- Roof over the right wheel well of a floor robot; also the upper half of the wheel arm's bearings.
- Datum: robot's centre; x rearward, y right, z above the floor. It sits on the well's rim at z = 30.
- Well: x = -64 to 34, y = 83.5 to 124; behind x = 22 it ends at y = 107.
- Arm pivot: x = -48.7, z = 30. Journals 27.4 across at the inner wall, 8 at the outer.
- Wheel: 60 across, y = 85.5 to 105.5, centre x = 2, z = 30 when up.
- Spring, 6.7 across, ends at x = 17, y = 118.8, z = 56.5, pulling 10 N; hooked on last, from above.
- Arm stops: z = 51 at (-12.7, 111.5), 15 N; x = -34.9 at y = 113.5, z = 57.
- Drop switch: holes 6.5 apart about (-29.6, 99.8), top at z = 57.9; 2 x 10 thread-forming screws from below. Its leads cross the inner wall at x = -23.6, z = 57.
- Beside the well: dowels 2.6 across at (-28.5, 77.5) and (-69.5, 116.5); posts for 2.6 screws at (-20, 77), (29, 114), (-70.5, 108).
- Deck overhead at z = 64.5.
- Dust, splashes; 100,000 a year.

One moulding can roof the well, complete the bearings and carry the arm's stops, spring and switch, so their positions don't add up over several parts. PC-ABS is tough enough for 15 N on a stop, and its walls are 2 mm.

The roof's top is at 63.5, 1 mm under the deck, and leaves 1.5 over the tyre. Behind, it follows the tyre in an arch. The bearing seats are half rounds, 27.7 and 8.3, so the arm is laid in from above and then covered. The halves must line up: one dowel sits in a round hole and the other in a slot, which forgives the spacing. Three screws hold the hood down.

A slot in the roof lets the spring be hooked on from above, and lets the mould's steel reach down to form its eye. Left open, this slot, 73 by 8, and the notch for the switch's leads, 6 wide, would let dust and splashes out of the well into the robot, so both are closed at assembly with polyester film tape 0.1 thick, which leaves 0.9 under the deck. A strip 20 by 90 goes over the slot once the spring is on. The roof is flat for only 1.4 to 2.9 beyond the slot's ends and outer side, so there the strip is folded down over the edge. A piece 15 by 25 goes over the notch and 15 down the inner wall, 6 past the notch's floor at z = 54.5; it is slit from below to pass over the leads, and closes round them. Two ribs hang from the roof as the arm's stops. Two bosses beside them hold the switch, so switch and stop share one part.

CAD program (CadQuery, mm):

```python
"""Right wheel hood."""

import math
import cadquery as cq

WALL = 2.5
DRAFT, SHUT_OFF = 0.6, 3  # on walls, and on edges along which the mould's halves shut
ROOT = 0.6
CLEAR = 2.9
SMALL_BOSS = 4.6
SIDES = (-1, 1)  # left, right
WHEEL_X = 2
WHEEL_D = 60
AXLE_Z = WHEEL_D / 2
PINION_TEETH = 12
WHEEL_STAGES = [(0.5, 48), (0.6, 44), (0.7, 42)]  # module, teeth of the wheel: 51.3 to 1
ARM = sum(m * (PINION_TEETH + z) / 2 for m, z in WHEEL_STAGES)
PIVOT_X, ARM_Y, ARM_DROP = WHEEL_X - ARM, 106.5, 24
ARM_SPLIT = 13.2
ARM_EARS = [(10, 17.4), (36, 18.6), (23, -17.4)]
JOURNAL_D, STUB_D, JOURNAL_PLAY = 27.4, 8, 0.3
FINGER_W, FINGER_TOP, SPRING_LEVER, EYE_W, EYE_L, EYE_T = 3, 30.5, 26.5, 4.4, 5, 1.8
WELL_X = (-64, 34)
WELL_Y = (83.5, 124)
WELL_STEP = (22, 107)
HOOD_TOP, HOOD_WALL, HOOD_SCREWS = 63.5, 2, [(-20, 77), (29, 114), (-70.5, 108)]
HOOD_DOWELS, DOWEL_D = [(-28.5, 77.5), (-69.5, 116.5)], 2.6  # they line up the halves of the arm's bearings
SPRING_Y, SPRING_Z = ARM_Y + ARM_SPLIT - EYE_T / 2, AXLE_Z + SPRING_LEVER
SPRING_X = (PIVOT_X + FINGER_W / 2 + EYE_L, WELL_STEP[0] - EYE_L)
STOP_X = PIVOT_X + FINGER_W / 2 * math.cos(math.radians(ARM_DROP)) + FINGER_TOP * math.sin(math.radians(ARM_DROP))
DROP_SWITCH, DROP_BODY, DROP_HOLES, DROP_HOLE_X = (STOP_X + 0.3, 99.8, 55), (6.5, 12.8, 5.8), 6.5, 5  # D2F pattern


def lean(height, draft=DRAFT):
    return abs(height) * math.tan(math.radians(draft))


def block(x0, x1, y0, y1, z0, z1, r=0, draft=DRAFT):
    """A rectangle at z0, extruded to z1 with its sides leaning in by the draft."""
    sketch = cq.Sketch().rect(x1 - x0, y1 - y0)
    if r:
        sketch = sketch.vertices().fillet(r)
    plane = cq.Plane(((x0 + x1) / 2, (y0 + y1) / 2, z0), (1, 0, 0), (0, 0, z1 - z0))
    return cq.Workplane(plane).placeSketch(sketch).extrude(abs(z1 - z0), taper=draft)


def opening(x0, x1, y0, y1, z0):
    """An opening from z0 up through the roof, widening upwards."""
    z1 = HOOD_TOP + 30
    g = lean(z1 - z0, SHUT_OFF)
    return block(x0 - g, x1 + g, y0 - g, y1 + g, z1, z0, draft=SHUT_OFF)


def cones(spots, d0, z0, d1, z1):
    cone = cq.Solid.makeCone(d0 / 2, d1 / 2, abs(z1 - z0), cq.Vector(0, 0, z0), cq.Vector(0, 0, z1 - z0))
    return cq.Workplane("XY").pushPoints(spots).eachpoint(lambda loc: cone.moved(loc))


def journal_seat(d, y):
    """Round seat for the right gear arm's sleeve or stub."""
    return cq.Workplane("XZ", origin=(PIVOT_X, y - 3, AXLE_Z)).circle((d + JOURNAL_PLAY) / 2).extrude(-6)


def hood_body(grow):
    """The right hood's outside, or with grow = 0 the room in it."""
    (x0, x1), (y0, y1), (xs, ys) = WELL_X, WELL_Y, WELL_STEP
    top, r = HOOD_TOP - HOOD_WALL + min(grow, HOOD_WALL), 1 + 1.5 * grow
    slope = [
        (x0 - 10, AXLE_Z - 2),
        (x0 - 10, top - 33 + 1.2 * grow),
        (PIVOT_X - 2.8 - grow / 2, top),
        (xs + 10, top),
        (xs + 10, AXLE_Z - 2),
    ]
    body = block(x0 - grow - 0.2, xs + grow + 0.2, y0 - grow - 0.2, y1 + grow + 0.2, AXLE_Z, top, r)
    body = body.intersect(cq.Workplane("XZ").polyline(slope).close().extrude(-200))
    arch = (
        cq.Workplane("XZ", origin=(WHEEL_X, 0, AXLE_Z - 1.3))
        .circle(x1 - WHEEL_X + 0.25 + grow)
        .extrude(-200)
        .intersect(block(WHEEL_X + 6, x1 + 10, y0 - grow - 0.2, ys + grow + 0.2, AXLE_Z, top))
    )
    return body.union(arch)


def hood_room():
    """The room in the hood, with its edges rounded except at the mouth."""

    def sharp(edge):
        # the upright edges are smooth seams of the round corners, but for the one beside the arch
        at = edge.Center()
        upright = abs(edge.tangentAt(0.5).z) > 0.99
        return at.z > AXLE_Z + 1 and (not upright or abs(at.y - WELL_STEP[1]) < 1)

    return hood_body(0).edges().filter(sharp).fillet(ROOT)


DROP_SCREWS = [(DROP_SWITCH[0] + DROP_HOLE_X, DROP_SWITCH[1] + s * DROP_HOLES / 2) for s in SIDES]
ARM_REST = (PIVOT_X + ARM_EARS[1][0], ARM_Y + 5)


def make_right_wheel_hood():
    roof, switch_top = HOOD_TOP - HOOD_WALL, DROP_SWITCH[2] + DROP_BODY[2] / 2
    (inner, rear, front), (round_dowel, slotted_dowel) = HOOD_SCREWS, HOOD_DOWELS
    flange = cq.Workplane("XY", origin=(0, 0, AXLE_Z))

    hood = (
        hood_body(HOOD_WALL)
        .union(block(round_dowel[0] - 3, inner[0] + 3.5, inner[1] - 3.5, WELL_Y[0] + 3, AXLE_Z, AXLE_Z + WALL, 3, 0))
        .union(flange.center(rear[0] - 4, rear[1]).slot2D(8 + 7, 7).extrude(WALL))
        .union(block(front[0] - 3.5, WELL_X[0] + 4, front[1] - 3.5, slotted_dowel[1] + 3.3, AXLE_Z, AXLE_Z + WALL, 3, 0))
        .cut(hood_room())
        .cut(journal_seat(JOURNAL_D, WELL_Y[0] - 1))
        .cut(journal_seat(STUB_D, WELL_Y[1]))
    )

    # Film tape closes the spring's slot once the spring is on
    hood = hood.cut(opening(PIVOT_X - 2, WELL_STEP[0] - 0.1, SPRING_Y - 3.8, SPRING_Y + 3.8, SPRING_Z))
    # Film tape, slit for the leads, closes their notch
    lead_x, lead_y = DROP_SWITCH[0] + 11, WELL_Y[0] - 2
    hood = hood.cut(opening(lead_x - 3, lead_x + 3, lead_y - 4, lead_y + 4, SPRING_Z - 2))

    # Spring eye, stops for both ends of the arm's swing, bosses for the drop switch
    eye = block(
        SPRING_X[1], WELL_STEP[0] + 1, SPRING_Y - EYE_W / 2, SPRING_Y + EYE_W / 2,
        SPRING_Z - EYE_T / 2, SPRING_Z + EYE_T / 2, 1, 0,
    ).cut(
        cq.Workplane("XY", origin=(SPRING_X[1] + 2.3, SPRING_Y, SPRING_Z)).circle(1.8 / 2).extrude(EYE_T, both=True)
    )
    rest_x, rest_y = ARM_REST
    hood = (
        hood.union(eye)
        .union(block(STOP_X - 0.05, STOP_X + 8, SPRING_Y - 6.3, SPRING_Y - 4.2, roof + 1, SPRING_Z - 2))
        .union(block(rest_x - 4, rest_x + 4, rest_y - 1.2, rest_y + 1.2, roof + 1, AXLE_Z + ARM_EARS[1][1] + 2.43))
        .union(cones(DROP_SCREWS, SMALL_BOSS + 2 * lean(roof + 1 - switch_top), roof + 1, SMALL_BOSS, switch_top))
    )

    # Drafted holes for thread-forming screws, 1.55 across at half depth
    taper = lean(HOOD_TOP - switch_top)
    hood = hood.cut(cones(DROP_SCREWS, 1.55 + taper, switch_top, 1.55 - taper, HOOD_TOP))
    hood = hood.cut(flange.pushPoints(HOOD_SCREWS).circle(CLEAR / 2).extrude(WALL))

    # Straight hole with a lead-in for one dowel, slot for the other
    r, lead = (DOWEL_D + 0.08) / 2, 0.3
    seat = (
        cq.Workplane("XZ", origin=(*round_dowel, AXLE_Z))
        .polyline([(0, 0), (r + lead, 0), (r, lead), (r, WALL), (0, WALL)])
        .close()
        .revolve(360, (0, 0, 0), (0, 1, 0))
    )
    way = math.degrees(math.atan2(slotted_dowel[1] - round_dowel[1], slotted_dowel[0] - round_dowel[0]))
    slot = flange.center(*slotted_dowel).slot2D(2 * 0.3 + 2 * r, 2 * r, way).extrude(WALL)
    return hood.cut(seat).cut(slot)


result = make_right_wheel_hood()
```
